Two equal reduction steps of 3.8:1 follow each other in a toy's wheel drive, and the same part should serve at both places: two in each drive, two drives in a toy, 200,000 a year. Each runs on a fixed 2 mm steel pin and, measured along it from the part's lower face, is driven between 0 and 2 mm by a ten-tooth pinion of module 0.5, shift +0.3, at 12.05 mm, and drives a 2 mm wide gear between 2.5 and 4.5 mm, which has 38 teeth at 12.05 mm or 36 at 11.55, both with shift -0.3. The housing leaves 4.85 mm of length, speeds reach 2,400 rpm under load, and the output teeth carry up to 4.4 N.

One moulding that carries both sets of teeth needs no press fit between them, and one tool makes all four. The large set has 38 teeth with a shift of -0.3, the small one ten with +0.3, to match the neighbours at the given centres. The positive shift also thickens the small teeth at their roots.

The large gear is 2 mm wide. The small teeth run on to 4.6 mm, so they cover the next gear fully and leave 0.25 mm of end play in the housing. With 4.4 N on 2 mm of tooth and a form factor of about 0.3, the root sees 4.4 / (2 x 0.5 x 0.3) = 15 MPa, modest for acetal.

The same acetal is the bearing. Its bore is 2.1 mm on the 2 mm pin: enough to run freely, and little enough that the small module stays properly in mesh. Lead-ins of 0.2 mm at both ends help it onto the pin.

The part in CadQuery (millimetres):

```python
"""Compound gear."""

import math
import cadquery as cq


def polar(r, angle):
    return r * math.cos(math.radians(angle)), r * math.sin(math.radians(angle))


PIVOT_PLAY = 0.1
MODULE = 0.5
PINION_TEETH = 10
GEAR_TEETH = 38
SHIFT = 0.3
GEAR_W = 2
GEAR_STEP = 2.5
PIN_D = 2


def bore(d, start, end, lead):
    """A through hole with a lead-in at both ends."""
    r = d / 2
    profile = [
        (0, start - 0.1),
        (r + lead + 0.1, start - 0.1),
        (r, start + lead),
        (r, end - lead),
        (r + lead + 0.1, end + 0.1),
        (0, end + 0.1),
    ]
    return cq.Workplane("XZ").polyline(profile).close().revolve(360, (0, 0), (0, 1))


def gear_outline(teeth, shift):
    """Involute teeth of 20 degrees; one tooth points along +x."""
    pitch, pressure = MODULE * teeth / 2, math.radians(20)
    base = pitch * math.cos(pressure)
    root = pitch + MODULE * (shift - 1.25)
    tip = pitch + MODULE * (shift + (0.9 if shift > 0 else 1))

    def involute(angle):
        return math.tan(angle) - angle

    def half(r):
        return math.degrees(
            (math.pi / 2 + 2 * shift * math.tan(pressure) - 0.06) / teeth
            + involute(pressure)
            - involute(math.acos(min(base / r, 1)))
        )

    outline = cq.Workplane("XY").moveTo(*polar(base, -half(base)))
    for k in range(teeth):
        middle, following = 360 * k / teeth, 360 * (k + 1) / teeth
        up, down = (
            [polar(r, middle + s * half(r)) for r in (base, (base + tip) / 2, tip)]
            for s in (-1, 1)
        )
        outline = (
            outline.threePointArc(up[1], up[2])
            .lineTo(*down[2])
            .threePointArc(down[1], down[0])
            .lineTo(*polar(root, middle + half(base)))
            .lineTo(*polar(root, following - half(base)))
        )
        if k < teeth - 1:
            outline = outline.lineTo(*polar(base, following - half(base)))
    return outline.close()


height = GEAR_W + GEAR_STEP + 0.1

result = (
    gear_outline(GEAR_TEETH, -SHIFT)
    .extrude(GEAR_W)
    .union(gear_outline(PINION_TEETH, SHIFT).extrude(height))
    .cut(bore(PIN_D + PIVOT_PLAY, 0, height, lead=0.2))
)
```
